In a robot's wrist head two mitre gears, 84 mm across, meet at right angles in oil, and the tool's hoses pass through the middle of one of them, coming from behind in a 46 mm conduit; this part closes the gear room towards the conduit. The datum is the point where the gears' axes cross, x along the conduit towards the tool and y across: the part bolts to the iron side piece on the plane y = −38 and to the front ring on x = 34, and gear teeth reach in to y = −30 and x = 30.
It also holds a steel sleeve round the hoses, 50 mm across from x = 23 forward, with a 51 mm collar behind that from x = 17, and it helps to tie the front ring to the side piece under 130 Nm at peak. The head must stay within 64 mm of the conduit's axis above and below; 3,000 a year.

The part is an L: a plate over the side gear, and an upright wall behind the front gear. It opens to one side and needs no core, so I gravity die-cast it in A356 and mill it from four sides.

The plate is 12 mm thick, from y = −38 to −26, which leaves 3 mm to the conduit and 0.5 mm to the sleeve's collar. An 87 mm recess takes the side gear. Its floor at −29 clears the teeth by 1 mm and leaves a 3 mm skin. The wall has a 78 mm recess with its floor at x = 29, again 1 mm clear. The sleeve is pressed into a 50 mm bore through what remains.

Webs in the upper and lower corners join plate and wall, because the load from the front ring turns the corner there. Four M5 tie the ring to these corners, and six M4 and two 5 mm dowels hold the plate to the side piece.

The wall's free edge would gape and leak oil, so five more M4 draw it onto the ring from behind.

The part in FreeCAD (millimetres):

```python
"""Head cap."""

import math
import FreeCAD as App
import Part
from FreeCAD import Vector


def polar(r, angle, centre=(0, 0)):
    return (centre[0] + r * math.cos(math.radians(angle)), centre[1] + r * math.sin(math.radians(angle)))


def grid(us, vs):
    return [(u, v) for u in us for v in vs]


def mirrored(half):
    """A whole outline from its half on the +v side."""
    return half + [(u, -v, *r) for u, v, *r in reversed(half)]


def box(u0, u1, v0, v1, r=0):
    return [(u0, v0, r), (u1, v0, r), (u1, v1, r), (u0, v1, r)]


CENTRE = [(0, 0)]
STOCK = 3  # on machined faces of castings
LEAD = 0.6  # lead-in of seats
SLIP_REAMER = 5.02  # stock size, for the piece that slides onto pressed dowels
PITCH = 0.8
CLEAR = 4.5
HEAD_SPLIT = -38
CAP_FACE = -26
HEAD_HALF = 64
RING_REAR = 34
CAP_REAR = 24
CAP_BOLTS = grid((-32.5, -23), (-58.5, 58.5))
NOTCH_SCREWS = grid((13,), (-58.5, 58.5))
CAP_SCREWS = [*(polar(55, a) for a in range(120, 241, 40)), *NOTCH_SCREWS]
RIM_SCREWS, RIM_SEATS = [polar(52, a) for a in range(-72, 73, 36)], CAP_REAR + STOCK  # draw the cap's free side onto the ring
CAP_DOWELS = grid((-6,), (-54, 54))
MITRE_ROOM = 87
WRIST_SLEEVE = 50  # shuts the gears off from the conduit


def way(axis):
    return Vector(*(float(a == axis) for a in "XYZ"))


def spot(axis, at, level):
    k = "XYZ".index(axis)
    return Vector(*at[:k], level, *at[k:])


def outline(axis, level, corners):
    """A wire through corners at a level of an axis, each rounded by its radius."""
    points = [spot(axis, c[:2], level) for c in corners]
    radii = [sum(c[2:]) for c in corners]
    ends = []
    for k, (p, r) in enumerate(zip(points, radii)):
        a = (points[k - 1] - p).normalize()
        b = (points[(k + 1) % len(points)] - p).normalize()
        half = a.getAngle(b) / 2
        if r:
            middle = p + (a + b).normalize() * (r / math.sin(half) - r)
            ends.append((p + a * (r / math.tan(half)), middle, p + b * (r / math.tan(half))))
        else:
            ends.append((p, p, p))
    edges = []
    for k, (first, middle, last) in enumerate(ends):
        edges.append(Part.LineSegment(ends[k - 1][2], first).toShape())
        if radii[k]:
            edges.append(Part.Arc(first, middle, last).toShape())
    return Part.Wire(edges)


def pad(axis, corners, start, end):
    """Extrudes an outline along an axis."""
    return Part.Face(outline(axis, start, corners)).extrude(way(axis) * (end - start))


def bores(axis, places, d, top, floor):
    """Cylinders along an axis at places, from top to floor."""
    return [Part.makeCylinder(d / 2, abs(top - floor), spot(axis, at, min(top, floor)), way(axis)) for at in places]


def head_cap_casting():
    face, front = HEAD_SPLIT - STOCK, RING_REAR + STOCK
    ring = pad("X", mirrored([(face, 59), (57, 56, 56)]), CAP_REAR - 2, front)
    cap = ring.common(pad("Z", [(CAP_REAR - 1, face), (front, face), (front - 1.5, 58), (CAP_REAR + 1, 58)], -HEAD_HALF, HEAD_HALF))
    head = Part.makeLoft([
        outline("Y", y, mirrored([(front - by, HEAD_HALF - by), (-62 + by, HEAD_HALF - by, 62 - by)]))
        for y, by in ((face, 0), (CAP_FACE - 1.5, 0.4), (CAP_FACE, 1.9))
    ], True, True)
    notch = Part.makeLoft([
        outline("Y", y, box(rear, front - 1 - by, 44 + by, HEAD_HALF - 0.5 - by, 2))
        for y, rear, by in ((CAP_FACE - 3, -2, 0), (-18, 14, 0.3), (-7, 22, 0.6))
    ], True, True)
    boss = Part.makeLoft([
        outline("Y", y, box(-19 + by, 12 - by, 46 + by, 60 - by, 6.5 - by))
        for y, by in ((CAP_FACE - 2, 0), (CAP_FACE + 4, 0.5), (CAP_FACE + 5, 1.5))
    ], True, True)  # boss over the dowel
    middle, across = Vector(0, 0, 0), Vector(0, 0, 1)
    for piece in (head, notch.mirror(middle, across), boss.mirror(middle, across), notch, boss):
        cap = cap.fuse(piece).removeSplitter()
    return cap


side_face = [Part.makeBox(145, STOCK + 1, 170, Vector(-85, HEAD_SPLIT - STOCK - 1, -85))]
pinion_room = bores("Y", CENTRE, MITRE_ROOM, HEAD_SPLIT, CAP_FACE - 3)
screw_holes = bores("Y", CAP_SCREWS, CLEAR, HEAD_SPLIT, CAP_FACE + 1)
ring_face = [Part.makeBox(STOCK + 1, 140, 170, Vector(RING_REAR, -60, -85))]
gear_room = bores("X", CENTRE, 78, RING_REAR, 29)
sleeve_seat = bores("X", CENTRE, WRIST_SLEEVE, 29, CAP_REAR - 1)
sleeve_lead = [Part.makeCone(WRIST_SLEEVE / 2, WRIST_SLEEVE / 2 + LEAD, LEAD, Vector(29 - LEAD, 0, 0), way("X"))]
rim_screw_holes = bores("X", RIM_SCREWS, CLEAR, RING_REAR, CAP_REAR - 1)
counterbores = bores("Y", CAP_SCREWS[:-len(NOTCH_SCREWS)], 8, CAP_FACE, CAP_FACE - 4)
notch_counterbores = bores("Y", NOTCH_SCREWS, 13, -9, CAP_FACE - 4)
rim_screw_seats = bores("X", RIM_SCREWS, 15, CAP_REAR - 1, RIM_SEATS)

# threads and reamed holes go last, each with the drill under it
dowel_holes = bores("Y", CAP_DOWELS, SLIP_REAMER, HEAD_SPLIT, HEAD_SPLIT + 6.5)
dowel_drills = bores("Y", CAP_DOWELS, 5 - 0.25, HEAD_SPLIT, HEAD_SPLIT + 6.5 + 1)
ring_threads = bores("X", CAP_BOLTS, 5, RING_REAR, RING_REAR - 9.5)
ring_drills = bores("X", CAP_BOLTS, 5 - PITCH, RING_REAR, RING_REAR - 9.5 - 2 * PITCH)

cap = head_cap_casting()
for cutters in (
    side_face, pinion_room, screw_holes, ring_face, gear_room, sleeve_seat, sleeve_lead,
    rim_screw_holes, counterbores, notch_counterbores, rim_screw_seats,
    dowel_holes, dowel_drills, ring_threads, ring_drills,
):
    for cutter in cutters:
        cap = cap.cut(cutter)

result = cap.removeSplitter()
Part.show(result)
```
